- The load-bearing core of a serving robot's left post, which leans back 7.5°. Trays hang on its inner face.
- Datum: heights v along the post from the floor; u fore and aft from its middle.
- Room between the covers: 23.5 mm across and 67 mm fore and aft.
- Below: a cast foot reaches inside up to v = 485, held to the outer wall by M5 screws at u = ±12, v = 435 and 470.
- Above: an 8 x 30 mm arch bar enters from v = 835, with M5 screws at v = 848 and 898.
- Tray supports: a level tongue, 27.84 x 4.84 mm where it enters the core, and two M5 screws 43 mm apart. Nine positions, 43 mm apart, with upper screws at v = 517 to 861; each tongue sits 16 mm below its upper screw.
- A threaded strip lies behind the inner wall, held by countersunk M3 screws at v = 573 and 831.
- Cover screws at u = ±21.5, v = 530, 702, 877 and 904: the inner covers' wells, 9.8 mm across, enter through the inner wall and meet the outer covers' bosses, 6.4 mm across, which enter through the outer wall.
- Load: 19 N m fore and aft. 3,000 a year.

The covers leave 23.5 x 67 mm, and a foot and an arch bar must slide inside. A stock 60 x 20 x 2.5 mm tube in 6063-T6 suits both and needs no die of its own. It is sawn to 495 mm, from v = 420 to 915, then drilled and milled.

Strength is ample. At the weakest section two 10.5 mm holes pass through both broad walls and leave 3,417 mm³ of section modulus: 19,000 / 3,417 = 5.6 MPa.

The nine slots go through the inner wall only. They are turned 7.5° to the tube, so the trays hang level on a leaning post. The tongue carries the tray's weight in the slot, and the screws pass through 5.3 mm clearance holes into the strip behind.

The two M3 holes are countersunk, because a support or cover may lie over them. Screws for foot and arch bar enter from the outer wall, away from the trays.

The model, in CadQuery:

```python
"""Left post core. x runs outward from the robot's centre plane, y is u, positive aft, and z is v."""

import math
import cadquery as cq

POST_LEAN = 7.5
POST_IN = 213
WALL = 2.5
CORE, CORE_WALL, CORE_ENDS = (20, 60), 2.5, (420, 915)
CORE_IN = POST_IN + WALL
CORE_OUT = CORE_IN + CORE[0]
STRIP_SCREWS = [(0, 573), (0, 831)]
FOOT_SCREWS = [(u, v) for u in (-12, 12) for v in (435, 470)]
BEAM_SCREWS = [(0, 848), (0, 898)]
POST_WELLS = [(u, v) for u in (-21.5, 21.5) for v in (530, 702, 877)]
KNEE_WELLS = [(u, v) for u in (-21.5, 21.5) for v in (904, 985, 1004)]
WELL_D = 9.8
STATION_PITCH = 43
STATION_SLOT = (28, 5)
STATION_DROP = 16
STATION_HOLES = [861 - STATION_PITCH * k for k in range(10)]
STATIONS = STATION_HOLES[:-1]  # a support takes the hole of its station and the next one down


def make_left_post_core():
    inner = cq.Workplane("YZ", origin=(CORE_IN, 0, 0))
    outer = cq.Workplane("YZ", origin=(CORE_OUT, 0, 0))
    inner_face = cq.Workplane(cq.Plane(origin=(CORE_IN, 0, 0), xDir=(0, -1, 0), normal=(-1, 0, 0)))

    lean = math.radians(POST_LEAN)
    slots = [(STATION_DROP * math.sin(lean), v - STATION_DROP * math.cos(lean)) for v in STATIONS]

    return (
        cq.Workplane("XY", origin=((CORE_IN + CORE_OUT) / 2, 0, CORE_ENDS[0]))
        .rect(*CORE)
        .rect(CORE[0] - 2 * CORE_WALL, CORE[1] - 2 * CORE_WALL)
        .extrude(CORE_ENDS[1] - CORE_ENDS[0])
        .copyWorkplane(inner)
        .pushPoints(POST_WELLS + KNEE_WELLS)
        .circle((WELL_D + 0.7) / 2)
        .cutBlind(CORE[0])
        .copyWorkplane(inner)
        .pushPoints([(0, v) for v in STATION_HOLES])
        .circle(5.3 / 2)
        .cutBlind(CORE_WALL)
        # The level slot of each tray station
        .copyWorkplane(inner)
        .pushPoints(slots)
        .slot2D(*STATION_SLOT, angle=POST_LEAN)
        .cutBlind(CORE_WALL)
        .copyWorkplane(inner_face)
        .pushPoints(STRIP_SCREWS)
        .cskHole(3.4, 6.72, 90, depth=CORE_WALL)
        .copyWorkplane(outer)
        .pushPoints(FOOT_SCREWS + BEAM_SCREWS)
        .circle(5.5 / 2)
        .cutBlind(-CORE_WALL)
    )


result = make_left_post_core()
```
